Between a bevel pinion and the tool flange of a robot wrist sits a distance piece that sets how deep the pinion meshes. The pinion's 20 mm shank ends in a shoulder and goes on as a hexagon 17 mm across flats. Nominally 4.8 mm further on are the flange's end and, standing 0.05 mm proud of it, the inner ring of a ball bearing with a 35 mm bore.

An M8 screw clamps all of this with about 25 kN. The housing around it has a bore of 56 mm, 6 mm deep, which stands still while this piece turns. The thickness must be matched to each wrist; 150 are built a year.

The shoulder left around the hexagon is small, about 55 mm² once the washer has its play. Under 25 kN that is 455 MPa, which would dent mild steel and let the mesh drift. So the washer is 42CrMo4, hardened.

A hexagon hole is awkward to machine but simple to cut, so the blank comes off the laser with its 17.3 mm hole, 0.3 mm over the pinion. Both faces are ground after hardening, and that grinding also brings the thickness, nominally 4.8 mm, to what each wrist's mesh asks.

The outside is 44 mm. That covers most of the bearing's inner ring and stays 6 mm clear of the housing all round. The screw first nips the ring by its 0.05 mm, then seats the washer solid on the flange's end, so the full clamping force does not pass through the bearing.

CAD program (build123d, mm):

```python
"""Tool washer."""

import math
from build123d import *

LOOSE = 0.3
UPRIGHT = (Align.CENTER, Align.CENTER, Align.MIN)
CENTRE = ((0, 0),)


def sin(angle):
    return math.sin(math.radians(angle))


def cos(angle):
    return math.cos(math.radians(angle))


def tan(angle):
    return math.tan(math.radians(angle))


def circle(d, count, start=0):
    """Places on a bolt circle."""
    return [(d / 2 * cos(start + 360 * k / count), d / 2 * sin(start + 360 * k / count)) for k in range(count)]


def outline(corners, on=Plane.XY):
    """A face through corners (u, v) or (u, v, radius)."""
    points, arcs, ends = [Vector(c[0], c[1]) for c in corners], [], []
    for k, corner in enumerate(corners):
        here, r = points[k], corner[2] if len(corner) > 2 else 0
        back, ahead = (points[k - 1] - here).normalized(), (points[(k + 1) % len(points)] - here).normalized()
        half = back.get_angle(ahead) / 2
        ends.append((here + back * (r / tan(half)), here + ahead * (r / tan(half))))
        if r:
            arcs.append(Edge.make_three_point_arc(ends[-1][0], here + (back + ahead).normalized() * (r / sin(half) - r), ends[-1][1]))
    lines = [Edge.make_line(a[1], b[0]) for a, b in zip(ends, ends[1:] + ends[:1]) if (a[1] - b[0]).length > 1e-6]
    return on * Face(Wire(lines + arcs))


def prism(corners, on, amount, taper=0, mode=Mode.ADD):
    extrude(outline(corners, on), amount, dir=on.z_dir, taper=taper, mode=mode)


def rod(d, z0, z1, on=Plane.XY, at=CENTRE, mode=Mode.ADD):
    with Locations(*[on.location * Pos(u, v, min(z0, z1)) for u, v in at]):
        Cylinder(d / 2, abs(z1 - z0), align=UPRIGHT, mode=mode)


def hexagon(flats):
    return circle(flats / cos(30), 6)


TOOL_HEX = 17
TOOL_WASHER = (44, 4.8)

with BuildPart() as part:
    rod(TOOL_WASHER[0], 0, TOOL_WASHER[1])
    prism(hexagon(TOOL_HEX + LOOSE), Plane.XY, TOOL_WASHER[1], mode=Mode.SUBTRACT)

result = part.part
```
